One beam along each side of a walking toy drives three legs. It is a sheet on edge: 0.1 mm fabric with a stiff facing on both faces. Design the facing; we need 200,000 a year.

Origin: the middle of the beam, on the hip line. Legs hang from fabric hinges on that line, each 14 mm long, centred at −37, 0 and +37 mm, with 0.4 mm bare above the line. Their joints fill the space below.

A drive plate is riveted on at +15.5 mm, 2.5 mm below the line, through a 3 mm hole. A stiffener 0.6 mm thick plugs in 1.5 mm above the line, with keys 3 mm long at −19, 8.7 and 22.3 mm. End plates, 0.6 mm thick and centred at ±52 mm, have slots 3.2 mm high, 2.8 mm below the line; the beam must snap into them.

Held down while running, the beam sees about 43 N·mm of bending 8 mm ahead of the middle.

The hips set the outline. Over each one the lower edge runs 0.4 mm above the hip line, and the upper edge arches to about 5 mm to give back the height lost below. Between the hips the sheet drops again: to −5.8 mm round the drive rivet, and in an arc to −7 mm behind the middle leg.

I use 0.25 mm PET, die-cut, so that hinges, rivet hole and slots keep their spacing from one tool.

The most stressed section is at the key slot beside the middle hip, where about 2.9 mm of height remains. Two skins have a section modulus near 0.85 mm³ there, so 43 N·mm gives about 50 MPa.

Each end has a shoulder at 51.65 mm for the end plate, and a tab that passes through it. A 1.1 mm slit frees the tab's lower edge as a 0.8 mm spring, and its 0.4 mm barb hooks behind the plate.

The model, in build123d:

```python
"""Beam skin."""

from functools import cache
from build123d import *

SKIN, CORE = 0.25, 0.1
LAMINATE = 2 * SKIN + CORE
HALF_GAP = 0.4  # bare fabric on each side of a hinge line
STRUT = LAMINATE  # stiffeners and tie rods have no hinge; their laminate is one sheet
TAB = 3
TAB_PLAY = 0.1
TAB_SLIT = 1.1
RIVET_HOLE = 3
GUIDE_Y = 52
BEAM_END = GUIDE_Y - LAMINATE / 2 - 0.05
BEAM_TAB_Z, BEAM_RIVET_Z, BEAM_SHOULDER = -2.8, -2.5, 3.2  # from the hip line
HOOK, HOOK_BARB, HOOK_SPRING = 0.8, 0.4, 4.2  # the sprung lower edge of the beam's tab
STIFFENER_Z = 1.5
CRANK_Y = 15.5
DRIVE_SHOULDER = 8.3
KEY_LENGTH = 3
STIFFENER_KEYS = (-19, CRANK_Y - DRIVE_SHOULDER + KEY_LENGTH / 2, CRANK_Y + DRIVE_SHOULDER - KEY_LENGTH / 2)  # two lie under the drive plate's shoulders


def flat(plane, sketch, thick):
    """Adds a flat of sheet about the plane to the part being built."""
    extrude(plane.offset(-thick / 2) * sketch, thick, dir=plane.z_dir)


@cache
def beam_outline():
    """Along the body (x), and up from the hip line (y). An end plate lies on each shoulder, held below by the beam's hook and above by the stiffener's barbs."""
    low, high, neck = BEAM_TAB_Z - TAB / 2, BEAM_TAB_Z + TAB / 2, BEAM_END + LAMINATE + 0.1
    end = [(BEAM_END - 3, 2), (BEAM_END - 1.5, BEAM_SHOULDER), (BEAM_END, BEAM_SHOULDER), (BEAM_END, high), (neck + 1.4, high), (neck + 2, high - 0.7),
           (neck + 2, low + 0.2), (neck + 0.5, low - HOOK_BARB), (neck, low - HOOK_BARB), (neck, low), (46.3, low)]
    with BuildSketch() as outline:
        with BuildLine():
            Polyline((-28.3, -2), (-28.3, HALF_GAP), (-45.3, HALF_GAP), *[(-x, y) for x, y in end[::-1]], (-47, 2))
            ThreePointArc((-47, 2), (-37, 5.3), (-27, 3.3))
            Line((-27, 3.3), (-15, 3.3))
            ThreePointArc((-15, 3.3), (-2, 5), (11, 3.3))
            Line((11, 3.3), (27, 3.3))
            ThreePointArc((27, 3.3), (35, 5.3), (43.5, 2))
            Polyline((43.5, 2), *end, (45.3, HALF_GAP), (28, HALF_GAP), (28, -3.3), (25, -5.8), (8.3, -5.8), (8.3, HALF_GAP), (-9.7, HALF_GAP), (-9.7, -2))
            ThreePointArc((-9.7, -2), (-19, -7), (-28.3, -2))
        make_face()
        with Locations(*[(way * BEAM_END, low + HOOK + TAB_SLIT / 2) for way in (1, -1)]):
            SlotOverall(2 * HOOK_SPRING, TAB_SLIT, mode=Mode.SUBTRACT)
        with Locations((CRANK_Y, BEAM_RIVET_Z)):
            Circle(RIVET_HOLE / 2, mode=Mode.SUBTRACT)
        with Locations(*[(y, STIFFENER_Z) for y in STIFFENER_KEYS]):
            Rectangle(KEY_LENGTH + 2 * TAB_PLAY, STRUT + TAB_PLAY, mode=Mode.SUBTRACT)
    return outline.sketch


sketch = beam_outline()
thick = SKIN

with BuildPart() as piece:
    flat(Plane.XY, sketch, thick)

result = piece.part
```
